We need the ring that joins a robot's cast base to its first reducer and houses the end stop of that axis. Heights are from the table.

The base offers a Ø150 H8 pocket, its floor at 180 and rim at 188, twelve M4 threads on Ø140 and a 4 mm pin at 70 mm radius in front. It is open below to Ø131. The reducer's fixed ring, Ø85, sits at 184, with sixteen M4 threads on Ø77 screwed from below; its Ø64 cover hangs 5 mm lower. The turntable spins at 204, its dog at 196 within Ø124.

The stop is a loose steel slider on 54.15 mm radius, its foot 32° long and 15.1 mm wide, centred in front. Two polyurethane discs, Ø16 × 10, lie at either end of it. A blow brings 4.5 kN. M5 cable posts, 8 mm forward, 55 to each side, and an M4 earth screw hang underneath. Yearly need: 300.

Two concentric fits decide this part: the base's pocket outside and the reducer's ring inside. It is turned from a sawn 6061 disc in two chuckings, then drilled and grooved on the mill.

The flange is Ø149.88 and 8 mm thick, with the screw heads sunk in it. The pin meets a slot that is long in the radial direction, so it sets the angle and leaves centring to the rim. Above the flange a Ø130 collar ends at 203, 1 mm under the turntable.

The stop's track is an arc 15.7 mm wide and 10 mm deep. It grips the 16 mm discs by 0.3 mm and leaves the slider free. At least 3 mm stays outside it and 3.8 mm between it and the reducer's seat. The blow twists the ring with 4,500 × 0.0542 = 244 N m, or 290 N for each of the twelve screws. Under the track 6 mm of metal remains.

The part in CadQuery (millimetres):

```python
"""Base neck."""

import math
import cadquery as cq

LEAD_IN = 0.5
FIT = 0.02  # play of the pin, added to the width of its slot
PITCH = {4: 0.7, 5: 0.8}
CLEAR = {4: 4.5}
HEAD = {4: (7, 3)}  # ISO 4762: head and key
POINT = 0.5 / math.tan(math.radians(70))  # a drill's point for each mm of its diameter
HAT_RING, HAT_INNER, HAT_BOSS = 85, (77, 16), 64  # hat-type strain wave unit, size 25: fixed ring, its bolt circle, the cover's boss
BUFFER, BUFFER_GRIP = (16, 10), 0.3  # polyurethane discs, pressed into the track: two in a row give 9 mm at 4.5 kN
J1_TRACK = 54.15
TRACK_FLOOR = 182
NECK_WALL = 2.5
SLIDER_HALF = 16
COLUMN_TOP = 188
NECK, NECK_TOP, NECK_FLANGE, NECK_SEAT, NECK_BOSS, NECK_UNDER, NECK_FLOOR = 130, 203, 150, 180, 128, 176, 192
NECK_BOLTS = (140, 12)
NECK_DOWEL = (-70, 0)
NECK_PLAY = 0.12
J1_FACE = 184
NECK_EARTH = (-22, 47)
POSTS = [(-8, 55), (-8, -55)]
POST_STUD = 8
MARK = (1.5, 0.5)


def level(z):
    return cq.Workplane("XY", origin=(0, 0, z))


def polar(radius, angle):
    return radius * math.cos(math.radians(angle)), radius * math.sin(math.radians(angle))


def subtended(chord, radius):
    return 2 * math.degrees(math.asin(chord / 2 / radius))


BUFFER_STEP = subtended(BUFFER[0] - BUFFER_GRIP, J1_TRACK)
J1_BUFFERS = [180 + way * (SLIDER_HALF + k * BUFFER_STEP) for way in (-1, 1) for k in (1.5, 0.5)]


def turned(profile):
    """A solid about Z from its (radius, z) outline."""
    return cq.Workplane("XZ").polyline(profile).close().revolve(360, (0, 0, 0), (0, 1, 0))


def tapped(m, grip):
    """Threads for screws that go in by grip: the tap goes two pitches further, the drill four."""
    pitch, core = PITCH[m], m - PITCH[m]
    return turned([(0, 0), (m / 2, 0), (m / 2, grip + 2 * pitch), (core / 2, grip + 2 * pitch),
                   (core / 2, grip + 4 * pitch), (0, grip + 4 * pitch + POINT * core)])


NECK_PROFILE = [(HAT_BOSS / 2 + 1, NECK_UNDER), (NECK_BOSS / 2 - 1, NECK_UNDER), (NECK_BOSS / 2, NECK_UNDER + 1), (NECK_BOSS / 2, NECK_SEAT),
                ((NECK_FLANGE - NECK_PLAY) / 2 - LEAD_IN, NECK_SEAT), ((NECK_FLANGE - NECK_PLAY) / 2, NECK_SEAT + LEAD_IN), ((NECK_FLANGE - NECK_PLAY) / 2, COLUMN_TOP), (NECK / 2, COLUMN_TOP),
                (NECK / 2, NECK_TOP - LEAD_IN), (NECK / 2 - LEAD_IN, NECK_TOP), (NECK / 2 - NECK_WALL, NECK_TOP), (NECK / 2 - NECK_WALL, NECK_FLOOR),
                (HAT_RING / 2 + LEAD_IN, NECK_FLOOR), (HAT_RING / 2, NECK_FLOOR - LEAD_IN), (HAT_RING / 2, J1_FACE), (HAT_BOSS / 2 + 1, J1_FACE)]

neck = turned(NECK_PROFILE)

# bolts of the strain wave unit and of the neck
neck = (
    neck.copyWorkplane(level(J1_FACE))
    .polarArray(HAT_INNER[0] / 2, 180 / HAT_INNER[1], 360, HAT_INNER[1])
    .hole(CLEAR[4])
)
neck = (
    neck.copyWorkplane(level(COLUMN_TOP))
    .polarArray(NECK_BOLTS[0] / 2, 180 / NECK_BOLTS[1], 360, NECK_BOLTS[1])
    .cboreHole(CLEAR[4], HEAD[4][0] + 0.5, 4.4)
)

# track of the buffers
start, end = min(J1_BUFFERS), max(J1_BUFFERS)
inside = J1_TRACK - (BUFFER[0] - BUFFER_GRIP) / 2
outside = J1_TRACK + (BUFFER[0] - BUFFER_GRIP) / 2
neck = (
    neck.copyWorkplane(level(NECK_FLOOR))
    .moveTo(*polar(outside, start))
    .threePointArc(polar(outside, (start + end) / 2), polar(outside, end))
    .tangentArcPoint(polar(inside, end), relative=False)
    .threePointArc(polar(inside, (start + end) / 2), polar(inside, start))
    .tangentArcPoint(polar(outside, start), relative=False)
    .close()
    .cutBlind(TRACK_FLOOR - NECK_FLOOR)
)

# threads in the underside
neck = neck.cut(tapped(4, 8.5).translate((*NECK_EARTH, NECK_UNDER)))
for post in POSTS:
    neck = neck.cut(tapped(5, POST_STUD).translate((*post, NECK_UNDER)))

# slot of the dowel
neck = (
    neck.copyWorkplane(level(NECK_SEAT))
    .center(*NECK_DOWEL)
    .slot2D(5.5, 4 + FIT)
    .cutBlind(5)
)

# zero mark
neck = (
    neck.copyWorkplane(cq.Workplane("YZ", origin=(-NECK / 2 - 1, 0, 197)))
    .slot2D(10, MARK[0], 90)
    .cutBlind(1 + MARK[1])
)

result = neck
```
